Two joints of a robot have the same motor but reducers of different length. One shaft design is to carry the reducer's pinion on the motor in both, and to come out with the motor.

All lengths run from the motor's mounting face:

- Motor shaft: 32 mm in diameter, 45 mm long, with a 10 mm key that stands 3 mm proud. The new shaft must slide off it by hand. Round it the motor's centring spigot, with the shaft seal in it, reaches to 4 mm.
- Pinion: bore 18 mm, tip diameter 34 mm, with a 6 × 4 × 16 mm key. It lies from 156 to 190 mm in one joint and from 150 to 188 mm in the other.
- In the first joint the shaft passes through a 54 mm hole that begins at 50 mm.
- Torque: 68 N m at peak, reversing at every start and stop.
- Gear oil all round.

Needed: 800 a year.

The pinion's 18 mm bore sets the weakest section. At 68 N m the plain diameter sees 16 × 68,000 / (π × 18³) = 59 MPa in torsion, reversing and with a keyseat in it, so I choose 42CrMo4, turned from bar.

The pinion seat is ground 0.03 mm over size. That grip carries about 200 N m, and the key only sets the angle. The seat runs from the 35 mm shoulder at 150 mm to 188 mm, which serves both pinion positions with one shaft. No grinding wheel could finish a sharp corner at that shoulder, where the second joint's pinion begins. So the corner has a relief, 2.5 mm wide and 0.3 mm deep with 0.6 mm radii; the plain torsion there is 65 MPa. The relief also runs 0.2 mm into the shoulder, as its radius would otherwise hold the pinion 0.08 mm off. It leaves the second joint's pinion 35 mm of grip, still more than the 31 mm in the first.

On the motor side a hub of 50 mm passes the 54 mm hole with 2 mm to spare. Its socket is 0.03 mm over the motor shaft, so it slides. The keyway takes the torque, and over it 5.7 mm of wall remain. An M8 set screw opposite the keyway, 22 mm from the motor's face, keeps the shaft from creeping off. Between hub and pinion the shaft is 35 mm thick.

The part in build123d (millimetres):

```python
"""Input shaft."""

import math
from collections import namedtuple
from build123d import *

STOCK = 3  # left on castings for machining
LEAD = 0.8  # lead-in chamfer of seats, spigots and shaft ends
TIGHT = 0.01  # bearing journals are this much over size (k5)
RING_FIT = 0.02  # the seats of pressed outer rings are this much under size (N7)
GRIP = 0.03  # interference of the ground bores of gears and steel pulleys, which carries their torque; their keys only time them
SLIDE = 0.03  # play of the hubs and pins that come off by hand


def up(z, x=0, y=0):
    return Plane((x, y, z), (1, 0, 0), (0, 0, 1))


def front(x, y=0, z=0):
    return Plane((x, y, z), (0, 1, 0), (1, 0, 0))


def back(x, y=0, z=0):
    return Plane((x, y, z), (0, 1, 0), (-1, 0, 0))


def corners_of(x, y):
    return [(x, y), (-x, y), (-x, -y), (x, -y)]


PITCH = {3: 0.5, 4: 0.7, 5: 0.8, 6: 1, 8: 1.25, 10: 1.5, 12: 1.75, 16: 2, 20: 2.5}
KEY_WIDTH = 6
MIDDLE = [(0, 0)]
SUBTRACT = Mode.SUBTRACT
Holes = namedtuple("Holes", "plane spots d depth pitch sink through reamed", defaults=(0, None, False, False))
Cut = namedtuple("Cut", "name plane width length radius height band fit")
Turned = namedtuple("Turned", "outside inside grooves", defaults=((), ()))
Key = namedtuple("Key", "name height length seat way")
SHORT_KEY, LONG_KEY = Key("Key", 4, 16, 2.5, 1.7), Key("Long key", 4, 40, 2.5, 1.7)  # DIN 6885-3: under pressed and under sliding hubs
HIGH_KEY = Key("High key", 6, 36, 3.5, 2.8)


def tapped(plane, spots, size, depth, pitch=0, through=False):
    return Holes(plane, spots, size, depth, pitch or PITCH[size], through=through)


def pocket(name, floor, width, length, radius, height=STOCK, band=0):
    return Cut(name, floor, width, length, radius, height, band or min(width, length) / 2, False)


def keyseat(diameter, z, key):
    return pocket("keyseat", front(diameter / 2 - key.seat, 0, z), KEY_WIDTH, key.length, KEY_WIDTH / 2, key.seat + 0.5)


def hub_screw(outside, bore, z, size):
    """A set screw's thread, opposite the keyway."""
    return tapped(back(-outside / 2, 0, z), MIDDLE, size, (outside - bore) / 2 + 1, through=True)


def outline(corners, plane=Plane.XY):
    """A face through corners (x, y) or (x, y, radius)."""
    points, ends, edges = [Vector(*c[:2]) for c in corners], [], []
    for k, (corner, here) in enumerate(zip(corners, points)):
        radius = corner[2] if len(corner) > 2 else 0
        before, after = (points[k - 1] - here).normalized(), (points[(k + 1) % len(points)] - here).normalized()
        half = math.radians(before.get_angle(after)) / 2
        reach, rise = radius / math.tan(half), radius / math.sin(half) - radius
        ends.append((here + before * reach, here + (before + after).normalized() * rise, here + after * reach) if radius else (here,))
    for arc, following in zip(ends, ends[1:] + ends[:1]):
        if len(arc) == 3:
            edges.append(Edge.make_three_point_arc(*arc))
        if (following[0] - arc[-1]).length > 1e-4:
            edges.append(Edge.make_line(arc[-1], following[0]))
    return plane.location * Face(Wire(edges))


def oblong(width, length, radius=0, x=0, y=0):
    return [(x + u, y + v, radius) for u, v in corners_of(width / 2, length / 2)]


def slab(corners, plane, height, mode=Mode.ADD, draft=0, edge=0):
    """An outline extruded from a plane, with draft and a radius round its far face."""
    face = outline(corners, plane)
    face = face if face.normal_at().dot(plane.z_dir) > 0 else -face
    solid = Solid.extrude_taper(face, plane.z_dir * height, draft) if draft else Solid.extrude(face, plane.z_dir * height)
    if edge:
        solid = solid.fillet(edge, solid.faces().sort_by(Axis(plane.origin, plane.z_dir))[-1].edges())
    return add(solid, mode=mode)


def spun(corners, plane=Plane.XY, mode=Mode.ADD):
    """A (radius, height) outline revolved about the plane's normal."""
    return revolve(outline(corners, Plane(plane.origin, plane.x_dir, -plane.y_dir)), Axis(plane.origin, plane.z_dir), mode=mode)


def boss(plane, diameter, height, mode=Mode.ADD, draft=0, edge=0, bore=0):
    top = diameter / 2 - height * math.tan(math.radians(draft))
    return spun([(bore / 2, 0), (diameter / 2, 0), (top, height, edge), (bore / 2, height)], plane, mode)


def drill(*groups):
    """Cuts groups of holes. A thread is drawn at its major diameter, over three pitches of core hole."""
    tools = []
    for h in groups:
        radius, core = h.d / 2, round(h.d - h.pitch + 0.01, 1) / 2
        mouth = [(h.sink[0] / 2, 0), (h.sink[0] / 2, -h.sink[1]), (radius, -h.sink[1])] if h.sink else [(radius, 0)]
        floor = h.depth + 3 * h.pitch
        tip = [(0, -h.depth)] if h.through else [(core, -h.depth), (core, -floor)] * bool(h.pitch) + [(0, -floor - 0.6 * core)]
        tool = Solid.revolve(outline([(0, 0), *mouth, (radius, -h.depth), *tip], Plane.XZ), 360, Axis.Z)
        tools += [h.plane.location * Pos(*spot) * tool for spot in h.spots]
    if tools:
        add(tools, mode=SUBTRACT)


def machine(*cuts):
    for c in cuts:
        if c.fit:
            spun([(0, 0), (c.radius, 0), (c.radius, c.height - LEAD), (c.radius + LEAD, c.height), (0, c.height)], c.plane, SUBTRACT)
        elif c.width == c.length == 2 * c.radius:
            boss(c.plane, c.width, c.height, SUBTRACT)
        else:
            slab(oblong(c.width, c.length, c.radius), c.plane, c.height, SUBTRACT)


def steps(start, *stages, way=1):
    """A turned contour from (diameter, end) stages, with a chamfer on each edge and a ramp from one fit to the next; way -1 gives a bore."""
    points, ends = [], [start] + [end for _, end in stages]
    for k, (diameter, end) in enumerate(stages):
        r, others = diameter / 2, [stages[i][0] if 0 <= i < len(stages) else diameter - 9 * way for i in (k - 1, k + 1)]
        first, last = [(diameter - other) * way > 2 * LEAD for other in others]
        before, after = [LEAD * (abs(diameter - other) < 0.2) for other in others]
        points += [(r - way * LEAD, ends[k]), (r, ends[k] + LEAD)] if first else [(r, ends[k] + before)]
        points += [(r, end - LEAD), (r - way * LEAD, end)] if last else [(r, end - after)]
    return points


def bores(start, *stages):
    return steps(start, *stages, way=-1)


def turn(piece):
    inside = piece.inside or [(0, piece.outside[0][1]), (0, piece.outside[-1][1])]
    spun([*piece.outside, *reversed(inside)])
    for mouth, root, start, end in piece.grooves:
        boss(up(start), max(mouth, root), end - start, SUBTRACT, bore=min(mouth, root))


def keyway(bore, start, end, width=KEY_WIDTH, depth=SHORT_KEY.way):
    slab([(0, -width / 2), (bore / 2 + depth, -width / 2), (bore / 2 + depth, width / 2), (0, width / 2)], up(start), end - start, SUBTRACT)


Motor = namedtuple("Motor", "flange thick square body cap length spigot circle screw shaft stub key seal", defaults=(None,))
MAIN_MOTOR = Motor(190, 14, 162, 228, 150, 285, 180, 215, 12, 32, 45, (10, 3, 32, 25), (50, 5))  # key: width, height, length, place; seal: seat and width of the shaft seal that keeps gear oil out
SEAL_TRACK = 35
PINION_BORE = 18
END_FLOAT = 0.2
MITRE_BACK = 42
A5_SHOULDER, A6_SHOULDER = 88, 92  # shoulders of two other shafts in the table below
Shaft = namedtuple("Shaft", "turned diameter keys")
SOCKET_HUB, SOCKET_BORE = 50, MAIN_MOTOR.shaft + SLIDE
STUB_SOCKET, SOCKET_SCREW = [*bores(6, (SOCKET_BORE, 56))[:2], (SOCKET_BORE / 2, 56), (0, 56)], hub_screw(SOCKET_HUB, MAIN_MOTOR.shaft, 22, 8)
PINION_SEAT = (PINION_BORE + GRIP) / 2  # radius
PINION_RELIEF = [(PINION_SEAT + 2, 150), (PINION_SEAT - 0.3, 149.8, 0.6), (PINION_SEAT - 0.3, 151.4, 0.6), (PINION_SEAT, 152.5)]  # lets the grinding wheel run out; it enters the shoulder too, so that its radius clears the pinion
SHAFTS = {
    "Input shaft": Shaft(Turned([*steps(6, (SOCKET_HUB, 64), (SEAL_TRACK, 150)), *PINION_RELIEF, *steps(150, (PINION_BORE + GRIP, 188))[2:]], [*STUB_SOCKET, (0, 188)]), PINION_BORE, {172: SHORT_KEY}),
    "Elbow input shaft": Shaft(Turned(steps(6, (SOCKET_HUB, 64), (SEAL_TRACK, 202), (PINION_BORE + GRIP, 232)), [*STUB_SOCKET, (0, 232)]), PINION_BORE, {217: SHORT_KEY}),
    "A5 cross shaft": Shaft(Turned(steps(23, (20 + TIGHT, 58), (25, A5_SHOULDER), (20 + TIGHT, 159))), 20, {33: SHORT_KEY, 146: SHORT_KEY}),
    "A6 cross shaft": Shaft(Turned(steps(23, (20 + TIGHT, 58), (25, A6_SHOULDER), (20 + TIGHT, 132))), 20, {33: SHORT_KEY, 119: SHORT_KEY}),
    "Idler sleeve": Shaft(Turned(steps(17, (30 + TIGHT, MITRE_BACK), (35, 48 - END_FLOAT), (30 + TIGHT, 130)), bores(17, (26, 21), (22, 130))), 30, {32.5: SHORT_KEY, 118: SHORT_KEY}),
    "A6 input shaft": Shaft(Turned(steps(23, (20 + TIGHT, 58), (25, 127), (20 + TIGHT, 171))), 20, {33: SHORT_KEY, 150: HIGH_KEY}),
    "A5 pinion quill": Shaft(Turned(steps(23, (30 + TIGHT, MITRE_BACK), (42, 47), (35 + TIGHT, 74), (35 - SLIDE, 86), (30, 147)), bores(23, (22, 131), (26 - RING_FIT, 147))), 30, {32.5: SHORT_KEY, 108: LONG_KEY}),
    "A6 pinion shaft": Shaft(Turned(steps(23, (20 + TIGHT, MITRE_BACK), (25, 46), (20 + TIGHT, 56), (20 - TIGHT, 249))), 20, {32.5: SHORT_KEY, 238: SHORT_KEY}),
}


def turned_piece(contour, cuts=(), holes=()):
    with BuildPart() as piece:
        turn(contour)
        machine(*cuts)
        drill(*holes)
    return piece.part


def keyed_shaft(name):
    contour, diameter, keys = SHAFTS[name]
    return turned_piece(contour, [keyseat(diameter, *key) for key in keys.items()])


name = "Input shaft"

with BuildPart() as shaft:
    add(keyed_shaft(name))
    keyway(MAIN_MOTOR.shaft, 6, MAIN_MOTOR.stub + 1, MAIN_MOTOR.key[0], MAIN_MOTOR.key[1] + 0.3)
    drill(SOCKET_SCREW)

result = shaft.part
```
